This end piece of a servo motor bolts to a machine and holds the front bearing; 20,000 are needed a year. Measured rearward from the mounting face, it needs a 110 mm square outline, a 95 h7 pilot 5 mm forward, passage for four M8 bolts on a 130 mm circle at the corners, a seat for a 42 x 7 lip seal from -3.5 to 3.5, and one for a 6204 bearing (47 x 14) from 6 to 20, whose outer ring a plate at 20 clamps with three M4 screws on a 64 mm circle, put in from the front over 1 mm sealing washers. The housing begins at 12 with a 101 H7 bore 6 deep, sealed by a 1.5 mm O-ring, and M5 threads at 29 and 48 mm from the centre lines, repeated every 90 degrees; the bearing brings 830 N across and 290 N forward, the motor 12 N m, amid coolant mist.

The outline, ribs and pockets would be long milling work, so at this volume I die-cast the flange in A380 and turn only the pilot, faces, seats and spigot.

The bearing hub stands on a thin web with six ribs behind it. Six curved pockets in front keep the walls even, and the retainer screws pass through the webs between them. The hub ends at 19.8, so the bearing stands 0.2 mm proud and the plate clamps the ring before the hub. Thrust forward goes into the shoulder at 6.

The retainer screws' counterbores end at 1.5, which puts their heads 0.5 mm below the recess in the pilot. The M5 heads sit in notches 6.5 deep, clear of the customer's face. The mounting slots are drafted and still 9 mm wide at the narrow end, enough for M8.

The spigot is 5 mm long with 0.04 mm of play. Its groove leaves 1.2 mm for the cord, a squeeze of a fifth.

The model, in build123d:

```python
"""Front flange."""

from math import cos, radians, sin
from build123d import *

FRAME = 110
FLANGE_T = 12
STOCK = 0.5  # on the machined faces of die castings
DRAFT, CORE_DRAFT = 1, 3
LEAD_IN = 0.5
CLEAR = {3: 3.4, 4: 4.5, 5: 5.5}
TIE_SPOT = (29, 48)  # the first of four M5 screws, in a pinwheel
REGISTER_D = 101
SPIGOT_L, SPIGOT_PLAY = 5, 0.04
GLAND_W = 2.15
GLAND_DEPTH = 1.2
GLAND_FROM = 1.2
RIB_W = 3
PILOT_D, PILOT_H = 94.98, 5
RECESS_D, RECESS_AT = 78, -4
CORNER_CLIP, CORNER_R = 5, 4
MOUNT_W, MOUNT_IN, MOUNT_OUT = 9, 63.5, 67
NOTCH_W, NOTCH_AT = 10, 6.5
POCKET_IN, POCKET_OUT, POCKET_ANGLE, POCKET_R, POCKET_AT = 23.5, 32.5, 42, 2, 2
RETAINER_CIRCLE, RETAINER_SINK, RETAINER_HEAD_AT = 64, 8.5, 0.5
BONDED_SEAL = (4.5, 7, 1)  # under each retainer screw's head
RETAINER_SINK_AT = RETAINER_HEAD_AT + BONDED_SEAL[2]
SEAL_D = 42
SEAL_W = 7
SEAL_AT = -3.5
LIP_D = 40  # between seal and bearing
FRONT_BEARING, FRONT_BEARING_AT = (20, 28.6, 47, 14), 6  # 6204
RETAINER_AT = FRONT_BEARING_AT + FRONT_BEARING[3]
HUB_END = RETAINER_AT - 0.2  # the outer ring stands proud by this, and the retainer nips it with 1.5 N m on its screws
BASE = (Align.CENTER, Align.CENTER, Align.MIN)
TOP = (Align.CENTER, Align.CENTER, Align.MAX)


def polar(r, angle):
    return (r * cos(radians(angle)), r * sin(radians(angle)))


def turned(point, angle):
    c, s = polar(1, angle)
    return (point[0] * c - point[1] * s, point[0] * s + point[1] * c)


def circle_of(d, count, first=0):
    return [polar(d / 2, first + 360 * k / count) for k in range(count)]


TIE_SPOTS = [turned(TIE_SPOT, 90 * k) for k in range(4)]
RETAINER_SPOTS = circle_of(RETAINER_CIRCLE, 3, 60)


def outline(corners, plane=Plane.XY):
    """A closed sketch through (x, y) or (x, y, corner radius)."""
    with BuildSketch(plane) as sketch:
        with BuildLine():
            Polyline([c[:2] for c in corners], close=True)
        make_face()
        for radius in sorted({c[2] for c in corners if len(c) > 2}):
            spots = [Vector(c[:2]) for c in corners if c[2:] == (radius,)]
            fillet([v for v in sketch.vertices() if any((Vector(v) - s).length < 1e-4 for s in spots)], radius)
    return sketch.sketch


def half_section(corners):
    """The (radius, z) section of a round piece."""
    return outline(corners, Plane.XZ)


def drafted(sketch, plane, height, angle):
    """A sketch on the plane, drawn along its normal and narrowing by the draft angle."""
    with BuildPart() as prism:
        extrude(plane * sketch, height, dir=plane.z_dir)
        draft([f for f in prism.faces() if abs(f.normal_at().dot(plane.z_dir)) < 0.5], plane, angle)
    return prism.part


def spigot(register, face, way):
    """Corners of a spigot with its O-ring groove, from its root to its tip."""
    r, root = (register - SPIGOT_PLAY) / 2, register / 2 - GLAND_DEPTH
    steps = [(r, 0), (r, GLAND_FROM), (root, GLAND_FROM), (root, GLAND_FROM + GLAND_W), (r, GLAND_FROM + GLAND_W),
             (r, SPIGOT_L - LEAD_IN), (r - LEAD_IN, SPIGOT_L)]
    return [(x, face + way * z) for x, z in steps]


LUG_WEDGE = [(5, 52.5), (21.5, 46.9), (21.5, 52.5)]
LUG_WEDGES = [LUG_WEDGE, [(-x, y) for x, y in LUG_WEDGE[::-1]]]
FLANGE_CORING = [*LUG_WEDGES, [(-24, 45.5), (-24, 52.5), (-34.5, 52.5), (-34.5, 39.5)]]
FLANGE_SLIT = [(-31.9, 40.7), (-33.6, 42.4), (-42.4, 33.6), (-40.7, 31.9)]


def coring(pockets, plane, depth):
    """The die's blades for these pockets, in all four corners."""
    blades = [drafted(outline([(x, y * plane.y_dir.Y, 1.1) for x, y in pocket]), plane, depth, 2) for pocket in pockets]
    blades = [blade.fillet(0.55, blade.faces().sort_by(Axis(plane.origin, plane.z_dir))[-1].edges()) for blade in blades]
    return [blade.rotate(Axis.Z, 90 * k) for blade in blades for k in range(4)]


def front_flange_casting():
    back, front = FLANGE_T + STOCK, RECESS_AT - STOCK
    pilot, rim, hub = -PILOT_H - STOCK, back + SPIGOT_L, HUB_END + STOCK
    edge, clip = FRAME / 2, FRAME / 2 - CORNER_CLIP
    square = [(*turned(p, 90 * k), CORNER_R) for k in range(4) for p in ((edge, clip), (clip, edge))]
    with BuildPart() as casting:
        add(drafted(outline(square), -Plane.XY.offset(back), FLANGE_T + 2 * STOCK, DRAFT))
        Cylinder(50, 4 * FLANGE_T, mode=Mode.SUBTRACT)
        # Pilot, spigot, hollow back and bearing hub
        revolve(half_section([
            (20.6, front), (38.4, front, 0.6), (38.5, pilot), (47.9, pilot), (48.1, -STOCK, 0.8), (51.1, -STOCK), (51.1, back),
            (50.9, rim), (47.5, rim), (47.1, 4.5, 2), (43.5, -0.5, 1.5), (36.3, -0.5, 1.5), (36, 5.5, 1.5), (28.3, 5.5, 1.5),
            (27.6, hub), (23.2, hub), (22.7, 6.5, 1), (19.6, 6.5), (19.4, 3), (20.3, 3, 0.6)]), Axis.Z)
        # Six ribs, and three screw bosses webbed to the hub
        with BuildSketch(Plane.XY.offset(-1)):
            with PolarLocations(37, 6, 30):
                Rectangle(22, RIB_W + 1)
        extrude(amount=FLANGE_T, taper=CORE_DRAFT)
        with BuildSketch(Plane.XY.offset(-1)):
            with Locations(RETAINER_SPOTS):
                Circle(5.6)
        extrude(amount=hub + 1, taper=2)
        with BuildSketch(Plane.XY.offset(-1)):
            with PolarLocations(28.5, 3, 60):
                Rectangle(7, 9.5)
        extrude(amount=hub + 1, taper=2)
        # Cored corners, webs and holes
        add(coring(FLANGE_CORING, -Plane.XY.offset(back), 9.5), mode=Mode.SUBTRACT)
        add(coring([FLANGE_SLIT], -Plane.XY.offset(back), 7), mode=Mode.SUBTRACT)
        with Locations([(-x, y, -STOCK) for x, y in RETAINER_SPOTS]):
            Cone(2.4, 2.8, 7.5, align=BASE, mode=Mode.SUBTRACT)
        with Locations([(x, y, hub) for x, y in RETAINER_SPOTS]):
            Cone(1.4, 2, 14, align=TOP, mode=Mode.SUBTRACT)
        with Locations([(x, y, back) for x, y in TIE_SPOTS]):
            Cone(2.2, 2.5, 4.5, align=TOP, mode=Mode.SUBTRACT)
        # Six curved pockets
        with BuildSketch(Plane.XY.offset(front)) as pockets:
            Circle(POCKET_OUT)
            Circle(POCKET_IN, mode=Mode.SUBTRACT)
            web = (60 - POCKET_ANGLE) / 2
            with PolarLocations(0, 6):
                Polygon(polar(10, -web), polar(40, -web), polar(40, web), polar(10, web), align=None, mode=Mode.SUBTRACT)
            fillet(pockets.vertices(), POCKET_R)
        extrude(amount=POCKET_AT - front, taper=CORE_DRAFT, mode=Mode.SUBTRACT)
        fillet(casting.faces().filter_by(Plane.XY).filter_by_position(Axis.Z, POCKET_AT - 0.01, POCKET_AT + 0.01).edges(), 1)
        # Mounting slots, and the notches of the four flange screws
        with BuildSketch(Plane.XY.offset(-STOCK)):
            with PolarLocations((MOUNT_IN + MOUNT_OUT) / 2, 4, 45):
                SlotCenterToCenter(MOUNT_OUT - MOUNT_IN, MOUNT_W + 0.7)
        extrude(amount=back + STOCK, taper=1.5, mode=Mode.SUBTRACT)
        with BuildSketch(Plane.XY.offset(-STOCK)):
            with PolarLocations(0, 4), Locations((TIE_SPOT[0], TIE_SPOT[1] + 6)):
                SlotCenterToCenter(12, NOTCH_W + 0.2, rotation=90)
        extrude(amount=NOTCH_AT + STOCK, taper=CORE_DRAFT, mode=Mode.SUBTRACT)
        # Cored leads of the retainer screws' counterbores
        with BuildSketch(Plane.XY.offset(front)):
            with Locations(RETAINER_SPOTS):
                Circle(RETAINER_SINK / 2 - 0.3)
        extrude(amount=RETAINER_SINK_AT - RECESS_AT, taper=CORE_DRAFT, mode=Mode.SUBTRACT)
    return casting.part


FLANGE_FRONT = [(80, 0), (PILOT_D / 2, 0), (PILOT_D / 2, LEAD_IN - PILOT_H), (PILOT_D / 2 - LEAD_IN, -PILOT_H)]
FLANGE_SEAL_BORE = [(RECESS_D / 2, -PILOT_H), (RECESS_D / 2, RECESS_AT), (SEAL_D / 2 + LEAD_IN, RECESS_AT),
                    (SEAL_D / 2, RECESS_AT + LEAD_IN), (SEAL_D / 2, SEAL_AT + SEAL_W), (LIP_D / 2, SEAL_AT + SEAL_W)]
FLANGE_SEAT = [(FRONT_BEARING[2] / 2 + LEAD_IN, HUB_END), (FRONT_BEARING[2] / 2, HUB_END - LEAD_IN),
               (FRONT_BEARING[2] / 2, FRONT_BEARING_AT), (LIP_D / 2, FRONT_BEARING_AT)]

casting = front_flange_casting()
back = [(42, HUB_END), (42, FLANGE_T + SPIGOT_L), *spigot(REGISTER_D, FLANGE_T, 1)[::-1], (80, FLANGE_T)]
with BuildPart() as flange:
    add(casting)
    revolve(half_section(FLANGE_FRONT + FLANGE_SEAL_BORE + FLANGE_SEAT[::-1] + back), Axis.Z, mode=Mode.INTERSECT)
    with Locations([(x, y, RETAINER_SINK_AT) for x, y in RETAINER_SPOTS]):
        Cylinder(RETAINER_SINK / 2, 2 * PILOT_H, align=TOP, mode=Mode.SUBTRACT)
        Cylinder(CLEAR[4] / 2, RETAINER_AT, align=BASE, mode=Mode.SUBTRACT)
    with Locations(TIE_SPOTS):
        Hole(CLEAR[5] / 2)

result = flange.part
```
